At the bottom of a gripper's sprung stem, this part guides a sliding rod and stops it from turning. It stands on a shoulder inside an aluminium sleeve, in a seat of 9.5 mm H7, 6.5 mm deep, whose lowest 0.8 mm is left unreamed at 9.3 mm; the shoulder's hole is 7.6 mm. The rod's shank is 6.97 mm round with two flats 4.97 mm apart, and slides 20 mm. A coil spring of 9.5 mm outside diameter and 0.8 mm wire stands on the part's upper face with up to 15 N, and the ends of the rod's flats strike that face when the stroke is used up. The part may be up to 8 mm high. It takes 50 N sideways and a twist of 1.5 N m, and the rod's aim must stay within half a degree. Everything around it is greased, so adhesive can't be relied on. 1,500 are needed each year.

The twist has to pass into the sleeve without adhesive, so the bush is pressed in dry. Plastic would creep and lose that grip; phosphor bronze keeps it and slides well on the steel shank.

The outside is 9.55 mm to h7, which is 0.02 to 0.05 mm tight in the seat. I estimate that the loosest pair holds 2 N m over the 5.3 mm that grips, which a test must confirm. A 1.2 mm long taper starts it straight. It is 9.35 mm where the seat's unreamed end begins, so it is at most 0.05 mm tight there, no more than the fit above.

A broach opens a smaller drilled hole to 7 mm, with two flats 5 mm apart. With 0.015 mm of play on each side at a 2.4 mm lever, the rod can turn 0.35°. Pressing in closes the bore slightly, so it is sized afterwards. The flat upper face seats the spring and takes the blow at the end of the stroke.

CAD program (FreeCAD, mm):

```python
"""Lower bush."""

import FreeCAD as App
import Part
from FreeCAD import Vector

SEAT_D = 9.5
LOWER_BUSH_D, LOWER_BUSH_L, LOWER_BUSH_LEAD = SEAT_D + 0.05, 7, 1.2  # h7, pressed in dry: this fit keeps the rod from turning; its bore is sized with a mandrel afterwards
LOWER_BUSH_BORE, LOWER_BUSH_AF = 7, 5  # its two flats keep the rod's aim within 0.4 degrees
EDGE = 0.3

outer = LOWER_BUSH_D / 2
lead = Part.makeCone(outer - EDGE, outer, LOWER_BUSH_LEAD)
body = Part.makeCylinder(outer, LOWER_BUSH_L - LOWER_BUSH_LEAD, Vector(0, 0, LOWER_BUSH_LEAD))
bush = lead.fuse(body)

bore = Part.makeCylinder(LOWER_BUSH_BORE / 2, LOWER_BUSH_L)
flats = Part.makeBox(LOWER_BUSH_AF, LOWER_BUSH_D, LOWER_BUSH_L, Vector(-LOWER_BUSH_AF / 2, -outer, 0))
bush = bush.cut(bore.common(flats)).removeSplitter()

result = bush
Part.show(result)
```
